- Holds a quartz disc on the gas nozzle of an ion source, in the middle of the plasma.
- Stud: M6, metal, standing 8.3 mm above the disc's face.
- Disc: 4 mm thick, with a 6.6 mm hole. A wave washer below it supplies the clamping force, so a light touch is enough.
- No metal of the stud may be left exposed to the plasma.
- It is done up and undone by gloved fingers, from above, each time the source is cleaned.
- Vacuum, hot, with argon, oxygen or nitrogen ions.
- 40 a year.

Forty small threaded pieces a year, in a place where metal is unwelcome, suit machinable ceramic: it is turned and tapped like metal and needs no firing afterwards. Alumina would be harder, but a thread in it is difficult to make and easy to chip.

The nut is a closed cap. Its M6 thread is 10 mm deep, so the 8.3 mm of stud never reaches the end and the nut always seats on the disc. The tapping hole goes on to 13 mm, and 5 mm of solid ceramic covers the top.

The outside is a plain cylinder, 16 mm across and 18 mm high. That is tall enough for gloved fingers and wide enough to cover the disc's 6.6 mm hole with nearly 5 mm all round. I leave off flats and a slot, because a spanner could overload the ceramic thread.

The model, in CadQuery:

```python
"""Baffle nut."""

import cadquery as cq

PITCH = {2: 0.4, 3: 0.5, 4: 0.7, 5: 0.8, 6: 1, 8: 1.25}
CAP_NUT_D = 16
CAP_NUT_H = 18
CAP_NUT_TAP = 10


def tapped(body, d, depth):
    return (
        body.faces("<Z").workplane(origin=(0, 0, 0))
        .hole(d, depth)
        .faces("<Z").workplane(origin=(0, 0, 0))
        .hole(d - PITCH[d], depth + 3 * PITCH[d])
    )


part = cq.Workplane("XY").circle(CAP_NUT_D / 2).extrude(CAP_NUT_H)
part = tapped(part, 6, CAP_NUT_TAP)

result = part
```
